Two of these grip the bit in a hand brace, facing each other across the axis. They must take round shanks of 3.2 to 12.7 mm and square tapers, 38 mm long, up to 11.1 mm at the large end, closing parallel and keeping level with each other.

Datum: the floor of the spindle's slot, on the axis. The slot is 11 mm wide with 3 mm corners; from 21 mm ahead of the datum the spindle is bored out to 14.5 mm, for the largest shanks. From the floor, 3 mm off the axis, a slope runs outward and forward on each side, at 50° to the axis, for the heels. A closing cone of 30° a side, with a 17.5 mm mouth that runs straight for its first 2.5 mm, has its front 51 mm ahead of the datum when nearly shut and 65 mm when open. A thread 24.4 mm inside surrounds the jaws' rear part, and reaches 29 mm ahead of the datum when open. A 1 mm wire spring between the pair spreads them and must keep hold of both. Loads: 25 N·m at the bit, 4.2 kN from the cone on the pair. 10,000 a year.

Vees, slopes, windows and a cone on one small piece would take many milling set-ups, so the jaw is investment-cast in 42CrMo4, hardened and blackened.

It is 56 mm long and 10.7 mm wide, to slide in the slot. Its heel lies flat on the 50° slope and its nose matches the 30° cone, so both ends close together. A 90° vee holds rounds, those over about 5 mm by its edges. For squares it widens into a tapered pocket, and the last 6 mm at the nose is narrow again, to close behind the shank's corners.

Two fingers at the heel, 7 mm long, cross those of the other jaw with 0.3 mm of play. They still overlap by 1.6 mm wide open, so the pair stays level, and the bit's end stops on them; a round over 11 mm stops sooner, on the slot's walls. The tail is cut back to clear the surrounding thread by 0.2 mm when open.

A 1.4 mm channel takes the spring's leg, and an eye 32 mm ahead of the heel takes its end. Both are too narrow for their depth to be cast, and are spark-eroded into the casting.

CAD program (CadQuery, mm):

```python
"""Jaw. Its origin is at the heel and its gripping face on y = 0. Two fingers at the heel cross those of the other jaw:
they keep the pair abreast, so that it centres the bit, and all but the thickest bits stop on them."""

from math import cos, radians, sin, tan
import cadquery as cq

LOOSE = 0.2
EDGE = 0.3
CORNER = 0.5
CONE_ANGLE = 30
HEEL_ANGLE = 40
JAW_L, JAW_W, JAW_TIP, JAW_HEAD, JAW_TAIL, JAW_TAIL_L = 56, 10.7, 3.5, 10, 5.8, 25.5
JAW_OPEN = 6.2
VEE, POCKET, POCKET_L, JAW_NOSE = 2.8, 5.4, 24, 6  # the squares that the shut jaws leave between them
FINGER_L, FINGER_W, FINGER_T, FINGER_Z, FINGER_PLAY = 7, 4.2, 2, 1.8, 0.3
SLOT_R = 3
WIRE_D = 1
HOOK_R = 1.5
TOE_L = 3
CHANNEL_L, CHANNEL_W, CHANNEL_H = 32, 1.4, 4.4  # the spring pushes where it opens heel and nose together
TAPER = tan(radians(CONE_ANGLE))


def jaw_slot(width):
    """The spindle's slot, with its origin on the floor; from there a slope rises to each side for a jaw's heel."""
    outline = cq.Workplane("YZ", origin=(0, SLOT_R - JAW_L, 0)).rect(2 * JAW_L, width).val()
    face = cq.Face.makeFromWires(outline)
    face = face.fillet2D(SLOT_R, face.Vertices())
    slope = cq.Vector(-sin(radians(HEEL_ANGLE)), cos(radians(HEEL_ANGLE)), 0)
    slot = cq.Workplane(obj=cq.Solid.extrudeLinear(face, slope * (2 * JAW_L)))
    upper = cq.Workplane().box(4 * JAW_L, 4 * JAW_L, 2 * width, centered=(True, False, True))
    return slot.intersect(upper).mirror("XZ", union=True)


def jaw_vee():
    """Both jaws' vees together. They take a square shank by its corners, in a pocket that has its taper;
    the noses close behind its shoulder, so that it can't be drawn out."""
    lip = JAW_NOSE - JAW_L
    pocket, vee = [cq.Sketch().rect(side, side, angle=45).vertices().fillet(EDGE) for side in (POCKET, VEE)]
    sections = [
        sketch.moved(cq.Location(cq.Vector(0, 0, x)))
        for x, sketch in ((lip, pocket), (lip + POCKET_L, vee), (-2 * FINGER_W - FINGER_PLAY, vee))
    ]
    nose = cq.Workplane("YZ", origin=(lip, 0, 0)).placeSketch(vee).extrude(-JAW_NOSE)
    return cq.Workplane("YZ").placeSketch(*sections).loft(ruled=True).union(nose)


brow, rise = (JAW_HEAD - JAW_TIP) / TAPER - JAW_L, JAW_HEAD - JAW_TAIL + 1
fingers = (-FINGER_W / 2, -FINGER_Z), (-1.5 * FINGER_W - FINGER_PLAY, FINGER_Z)
eye, ledge = -CHANNEL_L - 2 * HOOK_R, CHANNEL_H + 2 * HOOK_R - WIRE_D - LOOSE

jaw = (
    cq.Workplane("XZ")
    .polyline([(-JAW_L, 0), (-JAW_L, JAW_TIP), (brow, JAW_HEAD), (0, JAW_HEAD), (0, 0)])
    .close()
    .revolve(180, (0, 0, 0), (-1, 0, 0))
)

# wide open, the tail clears the thread around it
tail = (
    cq.Workplane(origin=(0, JAW_TAIL, 0))
    .polyline([(0, 0), (0, rise), (-JAW_TAIL_L - 3 * rise, rise), (-JAW_TAIL_L, 0)])
    .close()
    .revolve(360, (0, -JAW_OPEN - JAW_TAIL, 0), (1, -JAW_OPEN - JAW_TAIL, 0))
)
jaw = jaw.cut(tail).cut(jaw_vee())

jaw = jaw.union(cq.Workplane("XZ").pushPoints(fingers).rect(FINGER_W, FINGER_T).extrude(FINGER_L))

# windows for the other jaw's fingers
windows = (
    cq.Workplane("XZ")
    .pushPoints([(x, -z) for x, z in fingers])
    .rect(FINGER_W + 2 * FINGER_PLAY, FINGER_T + 2 * FINGER_PLAY)
    .extrude(-JAW_HEAD)
    .edges("|Y")
    .fillet(CORNER)
)
jaw = jaw.cut(windows)

# channel for the spring's leg, and an eye for its hook
channel = (
    cq.Workplane()
    .polyline([(0, 0), (0, CHANNEL_H), (-CHANNEL_L, CHANNEL_H), (-CHANNEL_L, JAW_HEAD), (eye - TOE_L - 1, JAW_HEAD),
               (eye - TOE_L - 1, ledge), (eye, ledge), (eye, 0)])
    .close()
    .extrude(CHANNEL_W / 2, both=True)
)
jaw = jaw.cut(channel)

jaw = jaw.intersect(jaw_slot(JAW_W), clean=True)  # its sides, and a heel that lies flat on its slope

result = jaw
```
